A service hatch on each flank of a robot's plastic cabin needs a seat behind its opening, 40 a year. The 3.2 mm ASA wall leans 7° and bows lengthwise to a radius of about 915 mm; its opening is 352 × 201 mm with 8 mm corners, and the hatch, equally thick, must lie flush in it, held by eleven 2.9 × 13 mm tapping screws that stand 9 mm in from the edge and press on a foam strip 8 mm wide, 6 mm high when free and 4 mm when squeezed. Rain runs down outside and electronics stand within, hatch and fittings weigh under 1 kg, and a clear way of at least 280 × 140 mm must remain for hands and tools.

The seat has to follow a wall that bows and leans, on both its faces. Sintered PA12 gives that shape without a mould.

The frame is 7 mm thick and reaches 11 mm beyond the opening at the ends and 9 mm above and below, which is the land for glue to the inside of the wall. Within the opening its face lies 0.2 mm deeper, so a hatch of the wall's own thickness sits flush to within 0.2 mm. Further in, a step 4 mm below the wall's inside leaves the foam 3.8 mm when the hatch is screwed home, within 0.2 mm of its squeezed height, whoever tightens the screws.

All eleven screws stand outside the foam. Their 2.3 mm holes end 14 mm below the outer surface, in round bosses that run to 16.5 mm, so they stay blind and leak nothing inward. The clear way is 308 × 157 mm. Nobody sees it, so it stays unpainted.

The model, in build123d:

```python
"""Hatch frame, drawn in its place on the left flank: x runs outward and y rearward from the cabin's middle, z up from the ground. Turned half round about z, it serves the right flank."""

import functools
import math
from collections import namedtuple
from build123d import *

SKIRT_Z = 97
CABIN_TOP = 657
BODY_WALL = 3.2
CABIN = (256, 297)  # half width and half length at the top
CABIN_CORNER = (114, 166, 124)  # centre and radius
CABIN_LEAN = 7
CABIN_EDGE = 10
HATCH = (352, 201, 8, (0, 506.5))  # length, height, corner, centre
BEDDING = 0.2  # the hatch's seat lies this much deeper than the land for glue
HATCH_SCREWS = [(y * side, z) for side in (-1, 1) for y, z in ((120, 598), (167, 562), (167, 454), (130, 415))]
HATCH_SCREWS += [(-80, 415), (80, 415), (0, 598)]  # they keep the long edges down on the gasket
HATCH_GASKET = (14, 22)  # from the opening's edge
FOAM = (6, 4)  # a gasket's height, free and squeezed
ANTENNA_THREAD = 15.875
UP = (Align.CENTER, Align.CENTER, Align.MIN)
CUT = Mode.SUBTRACT
SIDES = (-1, 1)  # right, left; front, rear
CENTRE = [(0, 0)]
ACROSS = Plane.YZ  # outlines in (y, z), heights along x


def outline(points):
    """A face through corners (x, y), or (x, y, radius) where the corner is rounded."""
    with BuildSketch(mode=Mode.PRIVATE) as sketch:
        turn = sum(a[0] * b[1] - b[0] * a[1] for a, b in zip(points, [*points[1:], points[0]]))
        Polygon(*[p[:2] for p in points[::1 if turn > 0 else -1]], align=None)
        for x, y, radius in (p for p in points if len(p) > 2):
            fillet(sketch.vertices().sort_by_distance((x, y, 0))[0], radius)
    return sketch.sketch.face()


def oblong(width, depth, radius, centre=(0, 0)):
    """The corners of a rectangle with rounded corners."""
    return [(centre[0] + i * width / 2, centre[1] + j * depth / 2, *([radius] if radius else [])) for i, j in ((-1, -1), (1, -1), (1, 1), (-1, 1))]


def slab(points, start, end, plane=Plane.XY, mode=Mode.ADD):
    """Feature: an outline, extruded between two heights above a plane."""
    extrude(plane.offset(start) * outline(points), end - start, dir=plane.z_dir, mode=mode)


def rounds(spots, d, start, end, plane=Plane.XY, mode=Mode.ADD):
    """Feature: a round boss at each spot of a plane, between two heights."""
    with Locations(*[plane * Pos(x, y, min(start, end)) for x, y in spots]):
        Cylinder(d / 2, abs(end - start), align=UP, mode=mode)


Bore = namedtuple("Bore", "at along d depth kind through sink")
PITCH = {2: 0.4, 2.5: 0.45, 3: 0.5, 4: 0.7, 5: 0.8, 6: 1, 8: 1.25, 10: 1.5, 12: 1.75, ANTENNA_THREAD: 2.309}


def bores(spots, d, start, end, plane=Plane.XY, kind="drill", through=True, sink=0):
    return [Bore(plane.from_local_coords((x, y, start)), plane.z_dir * math.copysign(1, end - start), d, abs(end - start), kind, through, sink) for x, y in spots]


def seats(listed, below=0.0):
    """Where the screw of each hole stands."""
    return [Location(Plane(h.at + h.along * below, z_dir=-h.along)) for h in listed]


def drilled(listed):
    """Feature: machined holes, with their countersinks and, if blind, the drill's point."""
    tools = []
    for hole, seat in zip(listed, seats(listed)):
        r, z = hole.d / 2, -hole.depth
        side = [(hole.sink / 2, 0.3), (hole.sink / 2, 0), (r, r - hole.sink / 2)] if hole.sink else [(r, 0.3)]
        side.append((r, z))
        if hole.kind == "tap" and not hole.through:
            r, z = r - PITCH[hole.d] / 2, z - 2 * PITCH[hole.d]
            side += [(r, -hole.depth), (r, z)]
        section = Face(Wire.make_polygon([(x, 0, y) for x, y in [(0, 0.3), *side, (0, z - 0.6 * r * (not hole.through))]]))
        tools.append(seat * Solid.revolve(section, 360, Axis.Z))
    add(tools, mode=CUT)


CABIN_BOWS = tuple(2 * math.atan2(CABIN[i] - CABIN_CORNER[2] - CABIN_CORNER[i], CABIN_CORNER[1 - i]) for i in (1, 0))  # half the arc of an end, and of a flank


def cabin_plan(grow):
    """The cabin from above: bowed ends and flanks, tangent to four round corners."""
    (half_x, half_y), (x, y, r) = CABIN, CABIN_CORNER
    end, flank = CABIN_BOWS
    r += grow
    with BuildSketch(mode=Mode.PRIVATE) as plan:
        with BuildLine():
            a, b = (x + r * math.sin(end), y + r * math.cos(end)), (x + r * math.cos(flank), y + r * math.sin(flank))
            for i in SIDES:
                ThreePointArc((-a[0], i * a[1]), (0, i * (half_y + grow)), (a[0], i * a[1]))
                ThreePointArc((i * b[0], -b[1]), (i * (half_x + grow), 0), (i * b[0], b[1]))
                for j in SIDES:
                    RadiusArc((i * a[0], j * a[1]), (i * b[0], j * b[1]), i * j * r)
        make_face()
    return plan.sketch.face()


@functools.cache
def cabin_skin(depth=0.0):
    """The cabin as one solid, with its surface that far below the outer one."""
    with BuildPart(mode=Mode.PRIVATE) as cabin:
        extrude(Plane.XY.offset(SKIRT_Z + 10) * cabin_plan(-depth / math.cos(math.radians(CABIN_LEAN))), CABIN_TOP - depth - SKIRT_Z - 10, dir=(0, 0, 1))
        draft(cabin.faces().filter_by(GeomType.CYLINDER), Plane.XY.offset(CABIN_TOP), CABIN_LEAN)
        if depth < CABIN_EDGE:
            fillet(cabin.edges().group_by(Axis.Z)[-1], CABIN_EDGE - 0.75 * depth)
    return cabin.part


@functools.cache
def on_cabin(plane, spot):
    """The tangent plane of the cabin's wall at a spot, seen from the left (ACROSS)."""
    eye = plane.from_local_coords((*spot, 600))
    point, normal = min(cabin_skin().find_intersection_points(Axis(eye, -plane.z_dir)), key=lambda hit: (hit[0] - eye).length)
    return Plane(point, x_dir=Vector(0, 0, 1).cross(normal), z_dir=normal)


def wall_holes(plane, spots, d, start=0.5, end=-BODY_WALL - 1):
    return [h for spot in spots for h in bores(CENTRE, d, start, end, on_cabin(plane, spot))]


def hatch_rim(inset):
    return oblong(HATCH[0] - 2 * inset, HATCH[1] - 2 * inset, 28 - inset, HATCH[3])


@functools.cache
def make_hatch_frame():
    with BuildPart() as frame:
        slab(oblong(HATCH[0] + 22, HATCH[1] + 18, 14, HATCH[3]), 200, 300, ACROSS)
        slab(hatch_rim(HATCH_GASKET[1]), 200, 300, ACROSS, CUT)
        add(cabin_skin(BODY_WALL), mode=Mode.INTERSECT)
        add(cabin_skin(BODY_WALL + 7), mode=CUT)
        for rebate, depth in ((oblong(*HATCH), BEDDING), (hatch_rim(HATCH_GASKET[0] - 0.5), FOAM[1])):
            with BuildPart(mode=CUT):
                slab(rebate, 200, 300, ACROSS)
                add(cabin_skin(BODY_WALL + depth), mode=CUT)
        for spot in HATCH_SCREWS:
            rounds(CENTRE, 8, -9, -16.5, on_cabin(ACROSS, spot))  # keeps the screw's hole blind
        drilled(wall_holes(ACROSS, HATCH_SCREWS, 2.3, 0, -14))
    return frame.part


result = make_hatch_frame()
```
